We need the lower cover of a micro servo, 500,000 a year, for dusty air. Datum: centre of its upper joint face, X toward the output, Z up. 

The case above is 23×11.5 mm. Its lip hangs 0.5 down, 0.45 thick, set 0.55 in from the outside, along 5.2 mm of the ends and 16.4 mm of the sides. A motor at X −5.25, Ø10 with flats 8 apart across Y, reaches Z −5.3, and its Ø3 tail Z −5.9. A circuit board spans X 0.2 to 10.2 and Y ±4.45, underside at Z −3.2, with its corners at the +X end cut back to R1.85 round the screws. Back it at X 5.75, Y ±3.4, where assembly pushes down with 12 N; keep the middle free for wires.

Three 1 mm wires leave side by side through the +X end at Z −3.7, pressed by a 3 mm tongue that ends at Z −3.3. Screws of 1.2 mm, with Ø2.3×0.7 heads, stand at X ±10.1, Y ±4.35. They are 18 mm long at −X and 16 at +X, with tips at Z 11.8 and 11.4.

A shallow tray in ABS, 7 mm high with 1 mm walls, holds all this and needs only a core and a cavity. Its rim is rebated for the lip.

Two ribs stand at the side walls under the board's loaded points and leave the middle open for wires. Ridges on them rise 0.02 mm too high and crush as the case closes, so the board is backed without rattle if these heights are held to 0.02 mm. A ring stands round the motor's tail, 0.15 mm below its end cap.

The wire slot is 3.15 mm wide and its floor lies at Z −4.1. With the tongue at Z −3.3 that leaves 0.8 mm for 1 mm wires, a squeeze of a fifth. A flared mouth leads wires and tongue in.

The floor is bevelled at 26° toward the output end. The screw heads sit in corner notches, 1.6 mm higher at that end to suit the shorter screws, with pads inside over each head.

CAD program (FreeCAD, mm):

```python
"""Bottom cover. Here Z = 0 is the underside of its base, 7 mm below the brief's datum; X and Y are the same."""

import math
import FreeCAD as App
import Part
from FreeCAD import Vector

CASE_L, CASE_W, CASE_R = 23.0, 11.5, 0.8
WALL = 1.0
ROOM_R = 0.3
DRAFT = 0.5
LOW_JOINT = 7.0
SEAM = 0.08  # broken edge at the joint
BEVEL_X, BEVEL_ANGLE, BASE_EDGE = 7.0, 26.0, 0.25
LIP_T = 0.45
LIP_H = 0.5
LIP_PLAY = 0.05
LIP_END = 5.2
LIP_SIDE = 16.4
LEAD_IN = 0.1
GUIDE = 0.3
CLEAR = 0.15  # where faces must not meet, so that the case closes on its joints
CRUSH = 0.02
SCREW_INSET = 1.4
SCREW_X, SCREW_Y = CASE_L / 2 - SCREW_INSET, CASE_W / 2 - SCREW_INSET
MOTOR_SCREWS = [(-SCREW_X, -SCREW_Y), (-SCREW_X, SCREW_Y)]
OUTPUT_SCREWS = [(SCREW_X, -SCREW_Y), (SCREW_X, SCREW_Y)]
CASE_SCREWS = MOTOR_SCREWS + OUTPUT_SCREWS
NOTCH_R, MOTOR_NOTCH_Z, OUTPUT_NOTCH_Z = 1.25, 0.8, 2.4
SCREW_CLEAR_D = 1.3
POST_R = 1.6
NOTCH_PAD_R = 2.1
OUTPUT_X, CENTRES = (CASE_L - CASE_W) / 2, 5.5
MOTOR_X = OUTPUT_X - 2 * CENTRES
FLOOR_Z, FLOOR_T = 13.5, 1.0
UNDER_FLOOR_Z = FLOOR_Z - FLOOR_T
MOTOR_D = 10.0
CAN_L = 9.2
CAP_L = 1.6
MOTOR_TAIL_D = 3.0
MOTOR_Z = UNDER_FLOOR_Z
CAP_Z = MOTOR_Z - CAN_L - CAP_L
FOOT_W, FOOT_Y = 1.2, 3.4  # width and place of the board's two loaded points, right over the ribs
LEAD_D = 1.0
LEAD_Z = 3.3
LEAD_GRIP = 0.8
BOARD_W = 8.9
BOARD_Z = LEAD_Z + LEAD_D / 2
RIDGE_W, RIDGE_H = 0.6, 0.1


def rectangle(x, y, z, length, width, corner=0.0):
    """A level rectangle about (x, y), with round corners if asked."""
    if not corner:
        a, b = length / 2, width / 2
        points = [Vector(x + i * a, y + j * b, z) for i, j in ((-1, -1), (1, -1), (1, 1), (-1, 1))]
        return Part.makePolygon(points + points[:1])
    a, b = length / 2 - corner, width / 2 - corner
    arcs = [
        Part.makeCircle(corner, Vector(x + i * a, y + j * b, z), Vector(0, 0, 1), angle, angle + 90)
        for i, j, angle in ((1, 1, 0), (-1, 1, 90), (-1, -1, 180), (1, -1, 270))
    ]
    edges = []
    for i, arc in enumerate(arcs):
        edges += [Part.makeLine(arcs[i - 1].Vertexes[-1].Point, arc.Vertexes[0].Point), arc]
    return Part.Wire(edges)


def tapered_block(x, y, z, length, width, height, taper, corner=0.0):
    """A block from its outline at z to z + height, narrower by the taper on the way."""
    inset = abs(height) * math.tan(math.radians(taper))
    start = rectangle(x, y, z, length, width, corner)
    end = rectangle(x, y, z + height, length - 2 * inset, width - 2 * inset, corner - inset if corner else 0.0)
    return Part.makeLoft([start, end], True, True)


def case_outline(z, inset=0.0):
    inset += (LOW_JOINT - z) * math.tan(math.radians(DRAFT))
    return rectangle(0, 0, z, CASE_L - 2 * inset, CASE_W - 2 * inset, CASE_R - inset)


def make_room():
    """The room between the walls and the corner posts; where the motor stands, two of the posts are hollowed to its can."""
    height = LOW_JOINT - WALL / 2
    inset = height * math.tan(math.radians(DRAFT))
    space = tapered_block(0, 0, LOW_JOINT, CASE_L - 2 * WALL, CASE_W - 2 * WALL, -height, DRAFT)
    space = space.cut(bevel_wedge(WALL))
    edges = [
        e for e in space.Edges
        if e.BoundBox.ZMax < LOW_JOINT / 2
        and e.BoundBox.XLength > ROOM_R
        and abs(e.CenterOfMass.y) > CASE_W / 2 - 1.2 * WALL
    ]
    space = space.makeFillet(ROOM_R, edges)
    can_r = MOTOR_D / 2 + CLEAR
    can = Part.makeCone(can_r - inset, can_r, height, Vector(MOTOR_X, 0, WALL / 2))
    posts = [Part.makeCone(POST_R + inset, POST_R, height, Vector(x, y, WALL / 2)).cut(can) for x, y in CASE_SCREWS]
    return space.cut(posts)


def make_lip(play):
    """The inner half of the four walls, between the posts."""
    height = LIP_H + CLEAR
    inset = 2 * (WALL - LIP_T - play)
    boxes = []
    for length, width in ((CASE_L - inset, LIP_END + 2 * play), (LIP_SIDE + 2 * play, CASE_W - inset)):
        boxes.append(Part.makeBox(length, width, height, Vector(-length / 2, -width / 2, LOW_JOINT - height)))
    return boxes[0].fuse(boxes[1]).removeSplitter()


def bevel_wedge(lift):
    """All that lies under the base and its bevel, when both are lifted by that much."""
    angle = math.radians(BEVEL_ANGLE)
    knee = BEVEL_X - lift * math.tan(angle / 2)
    radius = 2 * WALL - lift
    run = radius * math.tan(angle / 2)

    def point(x, z):
        return Vector(x, -CASE_W, z)

    start = point(knee - run, lift)
    middle = point(knee - run + radius * math.sin(angle / 2), lift + radius * (1 - math.cos(angle / 2)))
    end = point(knee + run * math.cos(angle), lift + run * math.sin(angle))
    sides = Part.makePolygon([
        end,
        point(CASE_L, lift + math.tan(angle) * (CASE_L - knee)),
        point(CASE_L, -WALL),
        point(-CASE_L, -WALL),
        point(-CASE_L, lift),
        start,
    ])
    wire = Part.Wire([Part.Arc(start, middle, end).toShape()] + sides.Edges)
    return Part.Face(wire).extrude(Vector(0, 2 * CASE_W, 0))


def slot_mouth():
    """The flare that leads the lead and the tongue into the slot."""
    half = (3 * LEAD_D + CLEAR) / 2
    x = (CASE_L - WALL) / 2 - WALL
    points = [
        Vector(x, -half + GUIDE, LOW_JOINT - 4 * GUIDE),
        Vector(x, half - GUIDE, LOW_JOINT - 4 * GUIDE),
        Vector(x, half + GUIDE, LOW_JOINT),
        Vector(x, -half - GUIDE, LOW_JOINT),
    ]
    return Part.Face(Part.makePolygon(points + points[:1])).extrude(Vector(2 * WALL, 0, 0))


rib_top, rib_y = BOARD_Z - RIDGE_H, FOOT_Y - FOOT_W / 2
room = make_room()
# Pads over the screw heads
for screws, top in ((MOTOR_SCREWS, CAP_Z - CLEAR), (OUTPUT_SCREWS, BOARD_Z - CLEAR)):
    foot_r = NOTCH_PAD_R + top * math.tan(math.radians(1))
    room = room.cut([Part.makeCone(foot_r, NOTCH_PAD_R, top, Vector(x, y, 0)) for x, y in screws])
# Two ribs back the board; their ridges crush as the case closes
for side in (-1, 1):
    rib = tapered_block(OUTPUT_X, side * (rib_y + 1.5 * WALL), rib_top, FOOT_W, 3 * WALL, -rib_top, -DRAFT)
    room = room.cut(rib)
    ridge = tapered_block(
        OUTPUT_X, side * (rib_y + BOARD_W / 2 + LEAD_IN) / 2, rib_top,
        RIDGE_W, BOARD_W / 2 - rib_y - LEAD_IN, RIDGE_H + CRUSH, 30,
    )
    room = room.cut(ridge)
# Ring under the motor's end cap
ring = Part.makeCylinder(MOTOR_TAIL_D / 2 + CLEAR + WALL, CAP_Z - CLEAR, Vector(MOTOR_X, 0, 0))
ring = ring.cut(Part.makeCylinder(MOTOR_TAIL_D / 2 + CLEAR, CAP_Z - CLEAR, Vector(MOTOR_X, 0, 0)))
room = room.cut(ring)

cover = Part.makeLoft(
    [case_outline(-WALL / 2), case_outline(LOW_JOINT - SEAM), case_outline(LOW_JOINT, SEAM)], True, True
)
cover = cover.cut(bevel_wedge(0))
base_edges = [
    e for e in cover.Edges
    if e.BoundBox.ZMax < LOW_JOINT / 2
    and abs(e.CenterOfMass.y) + abs(e.CenterOfMass.x) / 2 > CASE_W / 2 - 0.2
]
cover = cover.makeFillet(BASE_EDGE, base_edges)
# Corner notches for the screw heads
for screws, top in ((MOTOR_SCREWS, MOTOR_NOTCH_Z), (OUTPUT_SCREWS, OUTPUT_NOTCH_Z)):
    for x, y in screws:
        notch = tapered_block(
            x + math.copysign(NOTCH_R, x), y + math.copysign(NOTCH_R, y), top,
            4 * NOTCH_R, 4 * NOTCH_R, -top - WALL / 2, -1, NOTCH_R,
        )
        cover = cover.cut(notch)
cover = cover.cut(room)
cover = cover.cut(make_lip(LIP_PLAY))
# lead-in on the posts that pass the board's notches
lead_in_x = SCREW_X - 2 * POST_R
lead_in = Part.makeBox(
    CASE_L / 2 - WALL - lead_in_x, CASE_W - 2 * WALL, 2 * GUIDE,
    Vector(lead_in_x, -CASE_W / 2 + WALL, LOW_JOINT - 2 * GUIDE),
)
lead_in = lead_in.cut([
    Part.makeCone(POST_R + GUIDE, POST_R - GUIDE, 2 * GUIDE, Vector(x, y, LOW_JOINT - 2 * GUIDE))
    for x, y in OUTPUT_SCREWS
])
cover = cover.cut(lead_in)
# Slot for the lead, and the screw holes
slot = tapered_block(
    (CASE_L - WALL) / 2, 0, LOW_JOINT,
    2 * WALL, 3 * LEAD_D + CLEAR, LEAD_Z - LEAD_GRIP / 2 - LOW_JOINT, DRAFT,
)
cover = cover.cut(slot)
cover = cover.cut(slot_mouth())
cover = cover.cut([Part.makeCylinder(SCREW_CLEAR_D / 2, LOW_JOINT, Vector(x, y, 0)) for x, y in CASE_SCREWS])

result = cover.removeSplitter()
Part.show(result)
```
